Every cable and air line of this robot enters at the back of its pedestal. Design the panel that closes the opening there and holds the connectors.

Datum: centre of the opening, v up. The opening is 104 x 190 in a flat back 174 wide; M4 threads lie at u = ±60, v = -98, 0 and 98. The flat begins at v = -108.5, just above the foot, and a casting begins at v = 118.

To be carried:
- power socket: cut-out 60 x 35, flange 93 x 43, four M4 on 83 x 32
- one M28 socket, nut 32 across flats
- one M12 socket and four M12 air unions
- two D-subs: cut-out 30.5 x 12, posts 33.3 apart
- behind: earth bar 82 x 9, M4 at 72; battery holder 76 x 17, M3 at 68; one M4 earth point

Plugs are pulled hard and often. A 750 W motor behind it needs air; IP20. 400 a year.

This is a flat panel with many openings, so it is laser cut from S235 and then tapped. At 4 mm thick an M4 thread has 4 / 0.7 = 5.7 turns, enough to screw the power socket and earth bar straight into the plate without loose nuts.

The outline is 136 x 214. It overlaps the opening by 16 mm at the sides and 12 mm at top and bottom, and stays clear of foot and casting.

The heavy power socket sits low, at v = -58, with the earth bar just below it for short earth cores. The round sockets follow at -14, the D-subs at 16 and the air unions at 37, 26 mm apart so that a spanner fits their 14 mm hexagons. The battery holder is behind v = 70.

Five slots of 36 x 6 let the motor's heat out and are narrow enough for IP20. The plate is painted, with bare metal at the earth points.

The model, in build123d:

```python
"""Socket plate."""

from build123d import *

CLEAR = {3: 3.4, 4: 4.5, 5: 5.5, 6: 6.6, 8: 9}
SOCKET_PLATE = (136, 214)
SOCKET_T = 4
SOCKET_SCREWS = [(side * 60, v) for side in (1, -1) for v in (-98, 0, 98)]
POWER_SOCKET = (0, -58)
POWER_CUT = (60, 35)
POWER_SCREWS = (83, 32)
ROUND_SOCKET = (-28, -14)
ROUND_SOCKET_D = 28
BRAKE_SOCKET = (2, -14)
EARTH_STUD = (40, -6)
EARTH_BAR_V = -88
EARTH_BAR_SCREWS = 72
BASE_DSUBS, BASE_AIR_V, BATTERY_V, BATTERY_SCREWS = [(-25, 16), (25, 16)], 37, 70, 68
SOCKET_VENT, SOCKET_VENTS = (36, 6), [(32, -28), *[(side * 27, v) for v in (53, 87) for side in (1, -1)]]
AIR_ROW = (-39, -13, 13, 39)
AIR_D = 12
DSUB_CUT = (30.5, 12)
DSUB_SCREWS = 33.3
DSUB_EAR = 3.2
BOTTOM = (Align.CENTER, Align.CENTER, Align.MIN)


def corners(size, centre=(0, 0)):
    return [(centre[0] + i * size[0] / 2, centre[1] + j * size[1] / 2) for i, j in ((1, 1), (-1, 1), (-1, -1), (1, -1))]


def outline(points, plane=Plane.XY):
    """A sketch through (u, v) or (u, v, corner radius)."""
    if sum(p[0] * q[1] - p[1] * q[0] for p, q in zip(points, [*points[1:], points[0]])) < 0:
        points = points[::-1]
    with BuildSketch() as sketch:
        with BuildLine():
            Polyline([p[:2] for p in points], close=True)
        make_face()
        for u, v, radius in (p for p in points if len(p) > 2 and p[2]):
            fillet(sketch.vertices().sort_by_distance((u, v, 0))[0], radius)
    return plane * sketch.sketch


def plate(size, radius=0, centre=(0, 0), plane=Plane.XY):
    return outline([(*p, radius) for p in corners(size, centre)], plane)


def bosses(points, d, z0, z1, plane=Plane.XY, mode=Mode.ADD):
    with Locations([plane.location * Pos(u, v, min(z0, z1)) for u, v in points]):
        Cylinder(d / 2, abs(z1 - z0), align=BOTTOM, mode=mode)


def holes(points, d, z0, z1, plane=Plane.XY):
    bosses(points, d, z0, z1, plane, Mode.SUBTRACT)


def slots(points, size, height):
    with Locations(points):
        add(slot_solid(*size, height), mode=Mode.SUBTRACT)


def slot_solid(length, width, height):
    with BuildPart() as slot:
        with BuildSketch():
            SlotOverall(length, width)
        extrude(amount=height)
    return slot.part


BASE_AIR = [(u, BASE_AIR_V) for u in AIR_ROW]
BATTERY_HOLES = [(side * BATTERY_SCREWS / 2, BATTERY_V) for side in (1, -1)]
EARTH_BAR_HOLES = [(side * EARTH_BAR_SCREWS / 2, EARTH_BAR_V) for side in (1, -1)]


def dsub_openings(points, degrees=0):
    with BuildSketch() as openings:
        with Locations(points):
            RectangleRounded(*DSUB_CUT, 2, rotation=degrees)
            SlotOverall(DSUB_SCREWS + DSUB_EAR, DSUB_EAR, rotation=degrees)
    return openings.sketch


with BuildPart() as panel:
    extrude(plate(SOCKET_PLATE, 5), SOCKET_T)
    holes(SOCKET_SCREWS + [EARTH_STUD], CLEAR[4], 0, SOCKET_T)
    extrude(plate(POWER_CUT, 1, POWER_SOCKET), SOCKET_T, mode=Mode.SUBTRACT)
    holes(corners(POWER_SCREWS, POWER_SOCKET) + EARTH_BAR_HOLES, 4, 0, SOCKET_T)
    holes([ROUND_SOCKET], ROUND_SOCKET_D + 0.4, 0, SOCKET_T)
    holes(BASE_AIR + [BRAKE_SOCKET], AIR_D + 0.4, 0, SOCKET_T)
    extrude(dsub_openings(BASE_DSUBS), SOCKET_T, mode=Mode.SUBTRACT)
    holes(BATTERY_HOLES, 3, 0, SOCKET_T)
    slots(SOCKET_VENTS, SOCKET_VENT, SOCKET_T)

result = panel.part
```
